This part ties together the two sides of a wearable lifting frame and carries its padded vest. Measured from the centreline and a level datum, two frame holders sit behind it, each taking four M4 screws at 132.5 and 147.5 mm out and 7 and 33 mm up, while two vest bars in front have M4 threads 48 mm out, 10 mm below and 5 mm above the datum. The wearer's back pushes rearward on each bar with 75 N upright, and with up to 290 N in a brisk lift from a deep stoop; nothing hard may press on the back at the holders, sweat reaches the part, and 200 are needed a year.

The four screw groups lie in one plane, so a flat plate does the job. I laser-cut it from 6 mm 7075 and anodise it against sweat.

A brisk lift gives 290 N × 92 mm = 26.7 N m between the vest bars. The middle is 26 mm high, so its section modulus is 156 mm³ and the stress about 171 MPa. The plate is 35 mm high at the vest holes, which leaves the same 26 mm of metal beside them.

The bending falls toward the holders, so each arm narrows and has a 10 mm wide slanting window to save weight. The ends rise to meet the holders' higher screws.

The holder screws go in from the wearer's side, so their holes are countersunk there and the heads lie flush. The vest screws enter from behind through plain 4.5 mm holes. All outer corners have 3 mm radii.

The model, in CadQuery:

```python
"""Back plate. y runs up from the datum, which lies at PLATE_Z; z runs from the rear face toward the wearer."""

import math

import cadquery as cq

UPPER_X = 140
PITCH = 15
PLATE_T, PLATE_Z = 6, 700  # the plate ties the two holders together and carries the vest
PLATE_OUTLINE = ((22, -15), (40, -20), (58, -20), (126, 1), (154, 1), (154, 39), (126, 39), (108, 18), (58, 15), (40, 15), (22, 11))
PLATE_WINDOW, PLATE_WINDOW_W = ((66, -1), (102, 6)), 10  # lightens each arm
STAY_X = 48
STAY_Z = 690
HOLDER_H = 40
HOLDER_SCREW_X = 7.5
HOLDER_SCREW_Z = 13
PLUNGER_Z = PLATE_Z + HOLDER_H / 2
CLEAR = {3: 3.4, 4: 4.5, 6: 6.4}
SUNK_HEAD = {3: (6.7, 2), 4: (9, 2.5)}  # ISO 10642: across, key
HOLDER_SCREWS = [(across * HOLDER_SCREW_X, up * HOLDER_SCREW_Z) for across in (-1, 1) for up in (-1, 1)]
FRAME_SCREWS = [(UPPER_X + x, PLUNGER_Z + z) for x, z in HOLDER_SCREWS]
PLATE_HOLES = [(side * x, z - PLATE_Z) for x, z in FRAME_SCREWS for side in (-1, 1)]
VEST_SCREWS = [(STAY_X, STAY_Z + k * PITCH) for k in (0, 1)]
VEST_HOLES = [(side * x, z - PLATE_Z) for x, z in VEST_SCREWS for side in (-1, 1)]

plate = (
    cq.Workplane("XY")
    .polyline([*PLATE_OUTLINE, *[(-x, y) for x, y in PLATE_OUTLINE[::-1]]])
    .close()
    .extrude(PLATE_T)
    .edges("|Z")
    .fillet(3)
)

(x0, y0), (x1, y1) = PLATE_WINDOW
window_length = math.hypot(x1 - x0, y1 - y0) + PLATE_WINDOW_W
window_angle = math.degrees(math.atan2(y1 - y0, x1 - x0))
for side in (-1, 1):
    window = (
        cq.Workplane("XY")
        .center(side * (x0 + x1) / 2, (y0 + y1) / 2)
        .slot2D(window_length, PLATE_WINDOW_W, side * window_angle)
        .extrude(PLATE_T)
    )
    plate = plate.cut(window)

plate = (
    plate.faces(">Z")
    .workplane(origin=(0, 0, 0))
    .pushPoints(VEST_HOLES)
    .hole(CLEAR[4])
    .faces(">Z")
    .workplane(origin=(0, 0, 0))
    .pushPoints(PLATE_HOLES)
    .cskHole(CLEAR[4], SUNK_HEAD[4][0], 90)  # no head presses on the wearer's back
)

result = plate
```
